A ball launcher carries its control board low in the base, and service staff must take it out from below with its wiring attached. This part closes the opening and carries the board. Datum: centre of the opening, on the hatch's inner face; y runs to the rear.

- Opening: 90.6 x 100.6 mm (x, y), corner radius 3.3, 3 mm deep. Above it the base's rim reaches inward, and leaves 89 x 82 mm free about the same centre. The base stands 5 mm off the table.
- Base bosses for 2.9 mm screws from below: x ±28, y ±45.5.
- Board: 84 x 60 x 1.6 mm, centred at y +9, with holes at ±38 and ±26 from its own middle. Solder tails stand 1.8 mm below it. Its heat must escape.
- A 5 mm cable runs along y through x 34, y -33, 11.5 mm up. A cord clamp with two 2.9 mm screws, 12 mm apart, presses on it from above; its underside lies level with the cable's top. The jacket needs 0.6 mm of bite from below.
- Indoor use; 10,000 a year.

Everything that comes out with the board stands on one plate, so a single ABS moulding does the job. The plate is 90 x 100 x 3 mm, which leaves 0.3 mm all round and lies flush with the base.

Four bosses, 8 mm high, lift the board well clear of its solder tails. Their pilot holes are 9 mm deep; a 9.5 mm screw uses 7.9 mm of that after the board, and 2 mm of skin remains below. Ten slots of 16 x 2.5 mm under the board let air in.

Two bosses, 14 mm high, end level with the cable's top and take the cord clamp. Between them a 1.8 mm wide rib rises 0.6 mm into the jacket, so a tug on the cable ends here and not at the plug.

The hatch's screw heads sit in recesses 1 mm deep. They stand out 1.4 mm, within the 5 mm under the base. All bosses point inward and all holes run the same way, so the mould opens without slides.

The model, in build123d:

```python
"""Board hatch. z counts from the table: the inner face, the brief's datum, lies at z = 8."""

import math
from build123d import *

DRAFT = 0.6  # degrees, on deep walls and bosses
SLOPE = math.tan(math.radians(DRAFT))
BOSS_D, PILOT_D, CLEAR_D, SINK_D = 6.6, 2.3, 3.2, 6.4  # for 2.9 thread-forming screws
CLAMP_HOLES = [(-6, 0), (6, 0)]
CLAMP_RIB, CLAMP_BITE, CLAMP_PILOT = 1.8, 0.6, 14  # the rib's width, its bite into the jacket, and the depth of the clamp's pilot holes
FOOT_H = 5
BASE_Z = 8
CABLE_D = 5
VENT_PITCH = 6
VENT_L = 16
BOARD_Z = 16
HATCH_W = 90
HATCH_H = 100
HATCH_R = 3
HATCH_LEDGE = 9
HATCH_AHEAD = 9
HATCH_HOLES = [(x, side * (HATCH_H - HATCH_LEDGE) / 2) for x in (-28, 28) for side in (-1, 1)]
BOARD_HOLES = [(x, y) for x in (-38, 38) for y in (-26, 26)]
CLAMP_ON_HATCH = (34, -33, 19.5)


def post(d, root, tip):
    """A drafted boss, or the core pin of a hole, along z; d is its diameter at the tip."""
    long = abs(tip - root)
    return Solid.make_cone(d / 2 + long * SLOPE, d / 2, long, Plane((0, 0, root), z_dir=(0, 0, tip - root)))


def pin(d, z0, z1):
    return Solid.make_cylinder(d / 2, abs(z1 - z0), Plane((0, 0, min(z0, z1))))


def clamp_seat(floor):
    """Two bosses for a cord clamp and the rib between them; the cable runs along y through the origin."""
    top = CABLE_D / 2
    with BuildPart() as seat:
        with BuildSketch(Plane.XY.offset(CLAMP_BITE - top)):
            Rectangle(math.dist(*CLAMP_HOLES), CLAMP_RIB)
        extrude(amount=floor + top - CLAMP_BITE, taper=-DRAFT)
        with Locations(*CLAMP_HOLES):
            add(post(BOSS_D, floor, top))
            add(post(PILOT_D - 0.1, top, top - CLAMP_PILOT), mode=Mode.SUBTRACT)
    return seat.part


SINK = 1  # of the screw heads under the base

with BuildPart() as hatch:
    with BuildSketch(Plane.XY.offset(FOOT_H)):
        RectangleRounded(HATCH_W, HATCH_H, HATCH_R)
        with Locations(*HATCH_HOLES):
            Circle(CLEAR_D / 2, mode=Mode.SUBTRACT)
        with Locations((0, HATCH_AHEAD)), GridLocations(2 * VENT_PITCH, 2 * VENT_L - 6, 5, 2):
            SlotOverall(VENT_L, 2.5, rotation=90, mode=Mode.SUBTRACT)
    extrude(amount=BASE_Z - FOOT_H)
    with Locations(*HATCH_HOLES):
        add(pin(SINK_D, FOOT_H, FOOT_H + SINK), mode=Mode.SUBTRACT)
    with Locations((0, HATCH_AHEAD)), Locations(*BOARD_HOLES):
        add(post(BOSS_D, BASE_Z, BOARD_Z))
        add(post(PILOT_D, BOARD_Z, BOARD_Z - 9), mode=Mode.SUBTRACT)
    with Locations(CLAMP_ON_HATCH):
        add(clamp_seat(BASE_Z - CLAMP_ON_HATCH[2]))

result = hatch.part
```
